Front half of the clamp that holds a dispensing valve in front of a robot's tool plate. Origin: the valve's upright axis, at the height of the clamp screws.

- The valve's barrel is 22 mm across, free from 16 mm below to 26 mm above the origin.
- The rear half reaches from the axis to the plate, 40 mm back. M5 screws at x ±20 go through both halves into the plate's threads, 8 mm deep.
- If the needle strikes the work, the barrel is pushed along its axis with up to 260 N and must not slip.
- Operators reach past it to change needles, so screw heads shouldn't stand out.
- 300 a year.

Slipping is the danger, so the screws come first. Two M5 at 1.5 kN each press the barrel with 3 kN on both sides; at a friction of 0.15 that holds 900 N, against 260 N.

The strap then bends as a beam between its screws. Its weakest section is in front of the bore, 12 mm thick and 15 mm high. Taken as one central load, 1,500 N × 20 mm over 360 mm³ gives 83 MPa, well below what 6061-T6 yields at.

It is milled from plate, 55 mm wide, and drilled on edge. The heads sink into 10 mm counterbores 5.5 mm deep. That leaves 57.5 mm of clamp under them, so a standard 65 mm screw enters the plate by 7.5 mm. The back face stops 0.5 mm before the axis, so the halves can't meet before they grip.

CAD program (CadQuery, mm):

```python
"""Valve strap."""

import cadquery as cq

CLEAR = {3: 3.4, 4: 4.5, 5: 5.5, 6: 6.6, 8: 9.0}  # ISO 273, medium
COUNTERBORE = {3: 6, 4: 8, 5: 10}
VALVE_CLAMP = {"bore": 22, "width": 55, "screws": 40, "front": 23}
CLAMP_H, CLAMP_SLIT, CLAMP_SINK = 15, 1, 5.5

clamp = VALVE_CLAMP
depth = -clamp["front"]

half = (
    cq.Workplane("XY", origin=(0, depth, 0))
    .box(clamp["width"], clamp["front"] - CLAMP_SLIT / 2, CLAMP_H, centered=(True, False, True))
    .cut(cq.Workplane("XY").circle(clamp["bore"] / 2).extrude(CLAMP_H, both=True))
    .copyWorkplane(cq.Workplane("XZ", origin=(0, depth, 0)))
    .pushPoints([(-clamp["screws"] / 2, 0), (clamp["screws"] / 2, 0)])
    .cboreHole(CLEAR[5], COUNTERBORE[5], CLAMP_SINK)
)

result = half
```
